Round the single button of a handheld fan goes a gold-coloured frame, which also has to keep flat things in a full bag from switching the fan on. Everything is centred on the button, with heights from the handle's outer face: the wall is 2 mm thick with a round-ended opening of 12.6 × 6.6 mm, and on its inside stand two 1.6 mm pins, 8 mm above and below the centre. The button is 9.8 × 3.8 mm, stands 0.8 mm proud, clicks after 0.25 mm and needs 0.2 mm of play a side, while its 10.8 × 7.6 mm flange lies 3.35 mm below the outer face and mustn't be held down; 200,000 a year.

The height of the rim does the protecting. It stands 0.75 mm proud, so a flat object pushes the button in by only 0.05 mm before it rests on the bezel, well short of the 0.25 mm click.

The ring is 12.4 × 6.4 mm outside, 0.1 mm clear of the wall a side, and 10.2 × 4.2 mm inside. That leaves a 1.1 mm wall, with a 0.5 mm round on the show edge.

It goes in from behind. A hidden flange, 20 × 8.4 × 1 mm, keeps it from being pulled out and has two 1.8 mm holes for the pins, which are heat-staked over it. The button's flange stays 0.35 mm behind.

ABS suits both the straight-pull mould and the plating: copper, nickel and brass, then clear lacquer. The gate sits at the flange's end, where it can't be seen.

The part in CadQuery (millimetres):

```python
"""Bezel, centred on the button. Z points out of the handle, whose outer face is at Z = 14 (HALF_DEPTH)."""

import cadquery as cq

HALF_DEPTH = 14
WALL = 2
PLAY = 0.1
INNER_FACE = HALF_DEPTH - WALL
BUTTON_W = 3.8
BUTTON_L = 9.8
BEZEL_W, BEZEL_L = 6.4, 12.4
BEZEL_PROUD = 0.75
BUTTON_PLAY = 0.2
FLANGE_T = 1
STAKE_PITCH = 16
STAKE_R = 0.8
BEZEL_BACK = INNER_FACE - FLANGE_T

flange = (
    cq.Workplane("XY", origin=(0, 0, BEZEL_BACK))
    .slot2D(STAKE_PITCH + 4, BEZEL_W + 2, 90)
    .extrude(FLANGE_T)
    .pushPoints([(0, -STAKE_PITCH / 2), (0, STAKE_PITCH / 2)])
    .circle(STAKE_R + PLAY)
    .cutThruAll()
)

rim = (
    cq.Workplane("XY", origin=(0, 0, INNER_FACE))
    .slot2D(BEZEL_L, BEZEL_W, 90)
    .extrude(WALL + BEZEL_PROUD)
)

opening = (
    cq.Workplane("XY", origin=(0, 0, BEZEL_BACK))
    .slot2D(BUTTON_L + 2 * BUTTON_PLAY, BUTTON_W + 2 * BUTTON_PLAY, 90)
    .extrude(2 * WALL, taper=0.6)
)

bezel = flange.union(rim).cut(opening).edges(">Z").fillet(0.5)

result = bezel
```
